- Seats a round choke on a circuit board, centres its two core halves and keeps parts and tools off one of its leads.
- Datum: the board's top face on the choke's axis.
- Core: two ferrite halves, 32 mm in diameter and 10 mm high each, with a 5.5 mm bore. They are stacked and glued here, with their underside 2 mm above the board.
- Leads: 1 mm copper wires that come straight down at Y = +18 and Y = -18 into the board.
- The +Y lead is exposed up to 7.3 mm. Screen it on its outer side and on both flanks, to at least 10 mm.
- Load: 55 g of core and coil, shaken at 2 g in any position of the board.
- The underside is glued to the board. Flame-retardant, insulating, for air up to 50 °C and wave soldering underneath.
- Quantity: 2,000 a year.

An insulating part with a spigot, a wall and lead holes in one piece suits injection moulding. PBT with 30% glass, flame-retardant grade, stands the heat of soldering. The flat underside is the parting face, and the guard and spigot rise from the plate with draft.

A 2 mm plate, 30 mm across, carries the core, with a 5 mm arm reaching out to the -Y lead and a 22 mm wide one to the +Y lead. The lead holes are 1.3 mm.

The spigot tapers from 5.3 to 5 mm, so the core's bore has 0.1 mm a side at the foot. It rises 14 mm above the plate, 4 mm into the upper half, and so lines up both. A tapered core hole leaves walls of 1.3 to 1.6 mm, close to the plate's thickness. At 2 g plus its own weight the choke pulls with 1.6 N, which the spigot's foot carries at about 1 MPa.

Walls 1.8 mm thick at the foot guard the +Y lead on three sides, up to 12 mm. They meet at round ears, cored out so that the corners don't sink.

The part in CadQuery (millimetres):

```python
"""Choke base."""

import cadquery as cq

HOLE_PLAY = 0.3
POT_D = 32
CHOKE_WIRE = 1
CHOKE_LEAD_Y = 18
BASE_T, GUARD_W, GUARD_Y, GUARD_H, GUARD_WALL, GUARD_SIDE, EAR, DRAFT = 2, 22, 22, 12, 1.8, 5.5, 2, 1
SPIGOT_FOOT, SPIGOT_TIP, SPIGOT_H, SPIGOT_CORE = 5.3, 5, 14, 2


def row(count, pitch, y=0):
    return [((k - (count - 1) / 2) * pitch, y) for k in range(count)]


ears = row(2, GUARD_W - 2 * EAR, GUARD_Y - EAR)

base = (
    cq.Workplane("XY")
    .circle(POT_D / 2 - 1)
    .extrude(BASE_T)
    .union(cq.Workplane("XY").slot2D(2 * CHOKE_LEAD_Y + 5, 5, 90).extrude(BASE_T))
    .union(
        cq.Workplane("XY")
        .box(GUARD_W, GUARD_Y, BASE_T, centered=(True, False, False))
        .edges("|Z")
        .fillet(EAR)
    )
)

# a guard round the +Y lead, with a cored ear at each corner
guard_profile = (
    cq.Sketch()
    .push([(0, GUARD_Y - GUARD_WALL / 2)])
    .rect(GUARD_W - 2 * EAR, GUARD_WALL)
    .reset()
    .push(row(2, GUARD_W - GUARD_WALL, GUARD_Y - EAR - GUARD_SIDE / 2))
    .rect(GUARD_WALL, GUARD_SIDE)
    .reset()
    .push(ears)
    .circle(EAR)
    .reset()
    .clean()
)
guard = (
    cq.Workplane("XY", origin=(0, 0, BASE_T))
    .placeSketch(guard_profile)
    .extrude(GUARD_H - BASE_T, taper=DRAFT)
)
result = base.union(guard)
for x, y in ears:
    result = result.cut(
        cq.Workplane(obj=cq.Solid.makeCone(0.7, 0.9, GUARD_H - BASE_T, pnt=cq.Vector(x, y, BASE_T)))
    )

# a hollow spigot centres both halves of the core, which are glued on it
spigot = cq.Solid.makeCone(SPIGOT_FOOT / 2, SPIGOT_TIP / 2, SPIGOT_H, pnt=cq.Vector(0, 0, BASE_T))
core = cq.Solid.makeCone(SPIGOT_CORE / 2, SPIGOT_CORE / 2 + 0.2, BASE_T + SPIGOT_H)
lead_holes = (
    cq.Workplane("XY")
    .pushPoints([(0, -CHOKE_LEAD_Y), (0, CHOKE_LEAD_Y)])
    .circle((CHOKE_WIRE + HOLE_PLAY) / 2)
    .extrude(BASE_T)
)

result = result.union(cq.Workplane(obj=spigot)).cut(cq.Workplane(obj=core)).cut(lead_holes)
```
